The side wall of our glazing machine's chassis is 8 mm steel, and a fold-out stabilizer is welded to its outside. I need that wall backed up on the inside.

Measure x back from the rear face of the cross member and z up from the chassis floor. The stabilizer's two bracket plates, 15 mm thick, meet the wall from x = -2 to 149, the lower centred at z = 48 and the upper at z = 106. The worst case is 5.3 kN upward at the roller, 510 mm out from the wall, so the lower plate pulls outward and the upper one pushes in.

An M12 x 1 proximity sensor passes through the wall at x = 58, z = 74 and must be held here. A hood bracket comes down to z = 126. The wall is free to x = 200.

Outdoor use. 80 a year.

The roller's load makes 5.3 x 0.51 = 2.7 kN m at the wall. Shared between bracket plates 58 mm apart, that is a pull and a push of about 47 kN each, too much to leave to an 8 mm wall. I add 12 mm of S355, which welds well to the chassis and makes 20 mm behind the bracket.

The plate is 168 x 118 mm. It starts on the floor and against the cross member, so it can be welded to both, runs 19 mm past the bracket, and stops 8 mm below the hood bracket. Its corners have a 4 mm radius. The seam along the top edge needs a 5 mm leg: a gap of 4 mm would let it foul the hood bracket by 1 mm, while 8 mm leaves it 3 mm clear. With its top edge at z = 118, the plate still covers the upper bracket plate.

An edge weld alone would let the middle of the wall pull away from the doubler. Two 26 mm holes at z = 50, right behind the lower bracket plate, take plug welds where the pull is.

The sensor screws straight into a tapped M12 x 1 hole, so no separate holder is needed. The outline and all holes are laser-cut, then the one hole is tapped. It is powder coated with the chassis, with a plug in the thread so that the sensor still screws in.

The part in CadQuery (millimetres):

```python
"""Tub doubler. Backs the tub's side behind a stabilizer; welded all round, and by two plugs where the lower plate pulls.
Drawn in the machine's own x and height: the cross member's rear face is at x = 262 and the chassis floor at y = 108, so y is the brief's z. The middle of the thickness is at z = 0."""

import cadquery as cq

PLATE = 8
FLOOR_Z = 100
FLOOR_TOP = FLOOR_Z + PLATE
CROSS_X = 258
DOUBLER_T, DOUBLER_TO, DOUBLER_TOP, DOUBLER_PLUGS, PLUG_WELD_D = 12, 430, 226, [(x, 158) for x in (290, 350)], 26  # the top edge's seam has 8 below the hood bracket
STAB_SENSOR = (12, 45)
STAB_SENSOR_AT = (320, 182)

x0, x1, y0, y1 = CROSS_X + PLATE / 2, DOUBLER_TO, FLOOR_TOP, DOUBLER_TOP
t = DOUBLER_T

result = (
    cq.Workplane("XY")
    .box(x1 - x0, y1 - y0, t)
    .edges("|Z")
    .fillet(4)
    .translate(((x0 + x1) / 2, (y0 + y1) / 2, 0))
)

holes = (
    cq.Workplane("XY")
    .pushPoints([STAB_SENSOR_AT])
    .circle(STAB_SENSOR[0] / 2)
    .pushPoints(DOUBLER_PLUGS)
    .circle(PLUG_WELD_D / 2)
    .extrude(t, both=True)
)

result = result.cut(holes)
```
